Inside the drone's battery case, two blocks of pouch cells stand side by side under a flat lid. Fill the space above each block so that it can't jump when the aircraft lands hard or the pack is dropped into place.

The top of a block is 154 x 43 mm. The lid is 4 mm above it, but that gap varies with the cells and the case. A block weighs 1.43 kg; allow for knocks of 5 g, which is 70 N. Pouch cells must not be pressed at a point. Your part is stuck to the block before the lid is screwed down. Two per battery make 200 a year.

A gap that varies calls for something soft that is always a little too thick. I use 5 mm foam, which the lid squeezes to 4 mm. That 20% keeps the block held down even if the gap comes out a few tenths larger.

The pad covers nearly the whole block, 144 x 37 mm, so that no pouch is pressed at a point. A 70 N knock spreads over 5,300 mm² and comes to about 13 kPa. It stops 5 mm short of the block at each end and 3 mm at each side, which leaves room for the foam to spread and for careless placing. Corners are rounded to 4 mm.

It is cut from sheet by laser, so a change of cell needs only a new outline.

CAD program (FreeCAD, mm):

```python
"""Cell pad."""

import FreeCAD as App
import Part
from FreeCAD import Vector

BATTERY = (160, 120, 98)
CASE_WALL = 2
CELLS = (154, 43, 92)


def slab(xs, ys, zs, radius=0):
    """Feature: a block between two x, two y and two z, with its upright edges rounded."""
    block = Part.makeBox(xs[1] - xs[0], ys[1] - ys[0], abs(zs[1] - zs[0]), Vector(xs[0], ys[0], min(zs)))
    if radius:
        upright = [e for e in block.Edges if e.BoundBox.ZLength > abs(zs[1] - zs[0]) / 2]
        block = block.makeFillet(radius, upright)
    return block


def span(size, middle=0):
    return middle - size / 2, middle + size / 2


CELL_PAD_T = BATTERY[2] - CASE_WALL - CELLS[2] + 1

result = slab(span(CELLS[0] - 10), span(CELLS[1] - 6), (0, CELL_PAD_T), 4)
Part.show(result)
```
